The last gear of a steering servo carries the horn and turns the angle sensor. Take Z = 0 at the tip of the sensor's shaft, on which the gear rests; sizes in mm.

- Sensor shaft: 1.4 across, with a flat 0.3 deep over its last 2.4, facing the motor at centre. No play allowed.
- Driving pinion: 8 teeth, module 0.35, tip 3.71, 6.02 away toward the motor, Z -3.9 to 0.35. Reduce 3.25:1.
- Gear below: top at Z -3.65.
- Bearing: bore 5.0 from Z 0.4 to 2.1, in a bush 6.6 across.
- Round the bush: a 9.9 bore with its ceiling at Z 1.3. Two stops hang to Z 0.5, their far faces 70° either side of the motor's direction. Travel must end at 95°.
- Horn: 4.8 spline, 20 teeth, above Z 2.2, with a 2 x 5 tapping screw; tip at Z 5.1.

Stall torque is 0.171 N m, in humid air. 500,000 a year.

Wheel, journal, spline and stop are one moulding, so no joint has to carry 0.171 N m. The ratio gives 26 teeth.

The room between the gear below and the bush is 4.05 mm. A 3.9 mm face leaves 0.1 mm under it and 0.05 mm above. The tooth force is 171 / 4.6 = 37 N and the root stress about 37 / (3.9 × 0.35 × 0.45) = 60 MPa. Damp PA6-GF30 bears about 100; acetal, at 65, would be too close.

The socket starts round, then has a flat with two ribs that stand 0.045 mm into the shaft's flat and are crushed on assembly, which takes out the play. Its floor is 0.6 mm thick under the 1.7 mm horn-screw hole.

The lug is 30° wide and points away from the motor, so it meets a stop after 95°. It also shows the fitter where the hidden flat is. A groove 2.2 mm deep cores the thick wheel from below.

The part in CadQuery (millimetres):

```python
"""Output gear. Z = 0 is the wheel's underside."""

import math
import cadquery as cq

TOP_SEAM = 16
TURRET_TOP = 27
SHAFT_TIP = 30
BREAK = 0.15
MODULE, PINION, WHEEL, CENTRES, SHIFT, PINION_D, WHEEL_D = 0.35, 8, 26, 6, 0.3, 3.71, 9.62
PRESSURE_ANGLE = 20
THINNING, TIP_CLEARANCE = 0.03, 0.2  # in modules
RUN_PLAY = 0.08
PASSING = 0.2
LEAD_IN = 0.3
ROOT_R = 0.25
FLOOR = 0.9
THIN_WALL = 0.8
SPIGOT_H = 0.6
DECK = TOP_SEAM + SPIGOT_H
BAY_CEILING = TOP_SEAM - FLOOR
TURRET_CEILING = TURRET_TOP - THIN_WALL
BEARING_D = 5
BUSH_D = 6.6
WHEEL_1_B, WHEEL_2_B, WHEEL_3_B, WHEEL_4_B, WHEEL_GAP = 0.8, 1.1, 1.8, 3.9, 0.25
GEAR_1_Z = DECK + PASSING
GEAR_2_Z = GEAR_1_Z + WHEEL_1_B + WHEEL_GAP
GEAR_3_Z = GEAR_2_Z + WHEEL_2_B + WHEEL_GAP
GEAR_2_TOP = GEAR_3_Z + WHEEL_3_B + WHEEL_GAP
OUTPUT_LIFT = 0.1  # the output sits on the spindle's end, and leaves this much of the stack's end play to gear 2
OUTPUT_Z = GEAR_2_TOP + OUTPUT_LIFT
STOP_Z = GEAR_2_TOP + WHEEL_4_B + WHEEL_GAP
SPLINE_D = 4.8
SPLINE_ROOT_D = 4.5
SPLINE_TEETH = 20
HORN_HOLE_D = 1.7
GROOVE_DS, GROOVE_DEPTH, HORN_HOLE_DEPTH = (3.4, 6), 2.2, 4.5
KEY_PLAY, KEY_RIB_R, KEY_RIB_Y, KEY_RELIEF, KEY_CRUSH = 0.02, 0.15, 0.3, 0.03, 0.045
LUG_ANGLE = 30
LUG_R = 4.8
SPINDLE_D, SPINDLE_L, SPINDLE_FLAT, SPINDLE_FLAT_L = 1.4, 9.8, 0.3, 2.4


def up(z):
    """Workplane at height z that extrudes upward."""
    return cq.Workplane("XY", origin=(0, 0, z))


def turned(*points):
    """The solid that a profile of (radius, height) points makes about the Z axis."""
    return cq.Workplane("XZ").polyline(points).close().revolve(360, (0, 0, 0), (0, 1, 0))


def polar(r, degrees):
    return r * math.cos(math.radians(degrees)), r * math.sin(math.radians(degrees))


def sector(plane, r0, r1, middle, angle):
    """A part of a ring about the origin."""
    start, end = middle - angle / 2, middle + angle / 2
    return (
        plane.moveTo(*polar(r0, start))
        .threePointArc(polar(r0, middle), polar(r0, end))
        .lineTo(*polar(r1, end))
        .threePointArc(polar(r1, middle), polar(r1, start))
        .close()
    )


def with_flat(d, depth):
    """A shaft's section, with a flat of that depth toward +X."""
    return cq.Sketch().circle(d / 2).push([(d - depth, 0)]).rect(d, d, mode="s").reset()


def involute(angle):
    return math.tan(angle) - angle


def half_tooth(teeth, shift, r):
    """Half the angle in degrees that an involute tooth takes at radius r, in modules."""
    alpha = math.radians(PRESSURE_ANGLE)
    at_r = math.acos(min(teeth / 2 * math.cos(alpha) / r, 1))
    return math.degrees((math.pi / 2 + 2 * shift * math.tan(alpha) - THINNING) / teeth + involute(alpha) - involute(at_r))


def wheel_shift():
    """The shift with which the wheel meshes with its pinion at the stage's centres."""
    alpha, teeth = math.radians(PRESSURE_ANGLE), PINION + WHEEL
    working = math.acos(MODULE * teeth / 2 * math.cos(alpha) / CENTRES)
    return teeth * (involute(working) - involute(alpha)) / (2 * math.tan(alpha)) - SHIFT


def toothed():
    """The outline of the wheel, with fully rounded roots and a tooth on +X."""
    teeth, shift = WHEEL, wheel_shift()
    tip, mates_tip = WHEEL_D / 2 / MODULE, PINION_D / 2 / MODULE
    root = CENTRES / MODULE - mates_tip - TIP_CLEARANCE
    pitch = 360 / teeth
    foot = root + 0.9 * root * math.radians(pitch / 2 - half_tooth(teeth, shift, root + 0.5))
    flank = [foot + (tip - foot) * k / 6 for k in range(7)]
    point = lambda r, a: polar(r * MODULE, a)
    outline = cq.Workplane("XY").moveTo(*point(foot, -half_tooth(teeth, shift, foot)))
    for k in range(teeth):
        rising = [point(r, k * pitch - half_tooth(teeth, shift, r)) for r in flank]
        falling = [point(r, k * pitch + half_tooth(teeth, shift, r)) for r in reversed(flank)]
        outline = (
            outline.spline(rising[1:], includeCurrent=True)
            .threePointArc(point(tip, k * pitch), falling[0])
            .spline(falling[1:], includeCurrent=True)
            .threePointArc(point(root, (k + 0.5) * pitch), point(foot, (k + 1) * pitch - half_tooth(teeth, shift, foot)))
        )
    return outline.close()


spline_foot, tip = TURRET_TOP + 0.1 - OUTPUT_Z, SHAFT_TIP - OUTPUT_Z
journal_r, socket_floor = (BEARING_D - RUN_PLAY) / 2, BAY_CEILING + SPINDLE_L - OUTPUT_Z
flat_foot = socket_floor - SPINDLE_FLAT_L + PASSING / 2

step, middle = 90 / SPLINE_TEETH, (SPLINE_D + SPLINE_ROOT_D) / 4
spline = up(spline_foot).moveTo(*polar(middle, -step))
for k in range(2 * SPLINE_TEETH):
    crest = (SPLINE_D, SPLINE_ROOT_D)[k % 2] / 2
    spline = spline.threePointArc(polar(crest, 2 * k * step), polar(middle, (2 * k + 1) * step))
spline = spline.close().extrude(tip - spline_foot)
spline = spline.cut(
    turned((SPLINE_ROOT_D / 2 - 0.1, tip), (SPLINE_D / 2 + 0.1, tip - 0.35), (SPLINE_D / 2 + 0.1, tip))
)

# A cone leads the journal into the turret
journal = turned(
    (0, 0),
    (journal_r, 0),
    (journal_r, spline_foot),
    (SPLINE_ROOT_D / 2 - 0.05, spline_foot + LEAD_IN),
    (0, spline_foot + LEAD_IN),
)
gear = toothed().extrude(WHEEL_4_B).union(journal).union(spline)
gear = (
    gear.faces(">Z")
    .workplane(origin=(0, 0, tip))
    .cskHole(HORN_HOLE_D, HORN_HOLE_D + 2 * BREAK, 90, depth=HORN_HOLE_DEPTH)
)

# Stop lug; it lies opposite the socket's flat, and so shows how to turn the gear onto the spindle
lug = sector(up(WHEEL_4_B), BUSH_D / 2 + PASSING, LUG_R, 180, LUG_ANGLE).extrude(TURRET_CEILING - STOP_Z)
gear = gear.union(lug)

# The wheel is cored from below
groove = (
    up(0)
    .circle(GROOVE_DS[1] / 2)
    .circle(GROOVE_DS[0] / 2)
    .extrude(GROOVE_DEPTH)
    .faces(">Z")
    .edges()
    .fillet(2 * ROOT_R)
)
gear = gear.cut(groove)

# Socket for the spindle: a round pilot, then a flat with two crush ribs, so that the sensor has no play, and a
# floor that stops on the spindle's end
pilot_r = (SPINDLE_D + KEY_PLAY) / 2
pilot = turned(
    (0, 0),
    (pilot_r + LEAD_IN, 0),
    (pilot_r, LEAD_IN),
    (pilot_r, flat_foot),
    (SPINDLE_D / 2, flat_foot),
    (0, flat_foot + SPINDLE_D / 2),
)
key = (
    with_flat(SPINDLE_D + KEY_PLAY, SPINDLE_FLAT - KEY_RELIEF)
    .push([(SPINDLE_D / 2 - SPINDLE_FLAT - KEY_CRUSH + KEY_RIB_R, j * KEY_RIB_Y) for j in (-1, 1)])
    .circle(KEY_RIB_R, mode="s")
    .reset()
)
gear = gear.cut(up(flat_foot).placeSketch(key).extrude(socket_floor - flat_foot)).cut(pilot)

result = gear
```
